A door bolt's bar must stay where it is left, even upright. Your part presses it up against the roof of its guide with about 18 N, and lets it slide both ways.

Datum: the middle of the top face of the base, X along the bar. The base is 19.05 mm long in X, 6.35 mm thick and rounded 0.4 mm at its top edges. The bar's flat underside is 2 mm above; the bar is 19.05 mm wide, but its edges are rounded 1.5 mm, which leaves 16 mm flat. The guide's side walls are 21 mm apart at that height and wider below. The bar drags the part along, so it must keep itself on the base.

Heights can vary by 0.4 mm, and more than half the force must remain. Under door load the bar sinks 0.4 mm more, on to a 7 mm rivet head 1.4 mm high at the centre. A 4.5 mm pin under the bar, up to 0.4 mm off centre, must reach either end of the base, down to 2.5 mm below its top. Indoors, greased; 60,000 a year.

An arched leaf fits the 2 mm of room and spreads its rub over the bar's width. It is C67S strip, 0.2 x 19.5 mm, formed soft, then hardened and tempered, because hard strip won't keep the arch.

Its flanks rest at 20° on the base's rounded edges, 18.5 mm apart. It is formed 1 mm higher than it sits. The beam sum 48EIδ/L³ then gives about 20 N, and losing 0.4 mm leaves 60%. Stress is 6Etδ/L² = 720 MPa seated, and an estimated 1,300 MPa when the bar pinches it flat on the rivet. That is near the yield of about 1,400, so it must be tested.

Both ends turn down over the base to 4.5 mm below its top. They stand 0.9 mm off its ends, so the arch can spread, and whichever trails catches the base when the bar drags.

A 7 mm notch in each end leaves the pin 1.25 mm a side, just over the 1.2 mm it may wander in it: 0.4 mm with the bar, and nearly 0.8 mm as the leaf shifts between the guide's walls. Both ends are alike, so it fits either way round.

CAD program (OpenSCAD, mm):

```openscad
// Saddle spring. Origin: the middle of the base's top face.

$fn = 96;
ARC_STEPS = 48;
EPS = 0.01;

CORNER_R = 0.8;
GUIDE_L = 19.05;
BASE_EDGE_R = 0.4;
SADDLE_ROOM = 2;
SADDLE_T = 0.2;
SADDLE_W = 19.5;
ARCH_SLOPE = 20;
HOOK_R = 1;
HOOK_LAP = 0.5;
HOOK_DROP = 4.5;
NOTCH_W = 7;
NOTCH_X = 8.4;  // lets the stop pin through to the base
SEAT_X = GUIDE_L / 2 - BASE_EDGE_R * (1 - sin(ARCH_SLOPE));
SEAT_Z = -BASE_EDGE_R * (1 - cos(ARCH_SLOPE));
ARCH_R = (SEAT_X * tan(ARCH_SLOPE) + SEAT_Z - SADDLE_ROOM + SADDLE_T) / (1 / cos(ARCH_SLOPE) - 1);
ARCH_Z = SADDLE_ROOM - SADDLE_T - ARCH_R;
HOOK_X = SEAT_X + HOOK_LAP - HOOK_R * sin(ARCH_SLOPE);
HOOK_Z = SEAT_Z - HOOK_LAP * tan(ARCH_SLOPE) - HOOK_R * cos(ARCH_SLOPE);

function arc(centre, r, from, to) = [
    for (i = [0:ARC_STEPS])
        let (a = from + (to - from) * i / ARC_STEPS)
            centre + r * [cos(a), sin(a)]
];

// The room under the saddle, grown by t over the arch and the hooks.
module arched_profile(t, drop = HOOK_DROP) {
    hook_r = HOOK_R + t;
    leg_x = HOOK_X + hook_r;
    polygon(concat(
        [[leg_x, -drop]],
        arc([HOOK_X, HOOK_Z], hook_r, 0, 90 - ARCH_SLOPE),
        arc([0, ARCH_Z], ARCH_R + t, 90 - ARCH_SLOPE, 90 + ARCH_SLOPE),
        arc([-HOOK_X, HOOK_Z], hook_r, 90 + ARCH_SLOPE, 180),
        [[-leg_x, -drop]]
    ));
}

module notches() {
    for (side = [-1, 1])
        translate([side * (NOTCH_X + NOTCH_W / 2), 0, 0])
            linear_extrude(height = 2 * (HOOK_DROP + EPS), center = true)
                offset(r = CORNER_R)
                    square(NOTCH_W - 2 * CORNER_R, center = true);
}

module saddle() {
    difference() {
        rotate([90, 0, 0])
            linear_extrude(height = SADDLE_W, center = true)
                difference() {
                    arched_profile(SADDLE_T);
                    arched_profile(0, HOOK_DROP + EPS);
                }
        notches();
    }
}

saddle();
```
